Two chassis plates of a small walking robot each hold one bearing of every leg's pivot. Four of these spacers join the plates and must bring the bearings in line.

- Plates: 2 mm thick, inner faces 16 mm apart.
- Each plate has a reamed 4.5 mm hole for every spacer, countersunk 0.2 mm on the inner side.
- An M3 × 6 button-head screw comes through each plate from outside, and its head must clamp the plate.
- Sideways shift between the plates at each spacer: no more than about 0.05 mm.
- Load: a leg tilts its two bearings with 71 N in opposite directions.
- Dry indoor use. 120 a year.

The spacer has to set both distance and position, and a plain sleeve with screws would leave the position to the screws' clearance. So each end has a pilot of 4.48 mm that enters the 4.5 mm hole with 0.02 mm of play, and a shoulder that sets the 16 mm.

The pilot is 1.7 mm long in a 2 mm plate. It ends 0.3 mm short of the outer face, so the screw head clamps the plate and not the pilot.

It is turned from aluminium, 6 mm in diameter, which leaves a shoulder 0.76 mm wide round the pilot. A 2.5 mm hole runs right through, and M3 is tapped 8.5 mm deep from each end. The screw has about 5.7 mm of thread to hold in. Each pilot is chamfered by 0.2 mm to find its hole.

The model, in FreeCAD:

```python
"""Standoff. Drilled through, and tapped M3 from both ends."""

import FreeCAD as App
import Part
from FreeCAD import Vector

PITCH = {2: 0.4, 3: 0.5}
PLATE_GAP = 16
STANDOFF_D = 6
STANDOFF_THREAD = 3
STANDOFF_TAP = 8.5
STANDOFF_PILOT, STANDOFF_PLAY = (4.5, 1.7), 0.02  # pilots in reamed holes bring the two bearings of each hip in line


def grown(span, by):
    return span[0] - by, span[1] + by


def round_z(d, z, x=0, y=0):
    return Part.makeCylinder(d / 2, z[1] - z[0], Vector(x, y, z[0]))


def standoff_end():
    """(radius, depth under the end face): the pilot with its chamfer, and the shoulder."""
    pilot, length = (STANDOFF_PILOT[0] - STANDOFF_PLAY) / 2, STANDOFF_PILOT[1]
    return [(pilot - 0.2, 0), (pilot, 0.2), (pilot, length), (STANDOFF_D / 2, length)]


STANDOFF_Z = grown((0, PLATE_GAP), STANDOFF_PILOT[1])

bottom, top = STANDOFF_Z
points = [Vector(0, 0, bottom)]
points += [Vector(r, 0, bottom + z) for r, z in standoff_end()]
points += [Vector(r, 0, top - z) for r, z in reversed(standoff_end())]
points += [Vector(0, 0, top), points[0]]
profile = Part.Face(Part.makePolygon(points))
standoff = profile.revolve(Vector(0, 0, 0), Vector(0, 0, 1), 360)
standoff = standoff.cut(round_z(STANDOFF_THREAD - PITCH[STANDOFF_THREAD], STANDOFF_Z))
for z in ((bottom, bottom + STANDOFF_TAP), (top - STANDOFF_TAP, top)):
    standoff = standoff.cut(round_z(STANDOFF_THREAD, z))

result = standoff.removeSplitter()
Part.show(result)
```
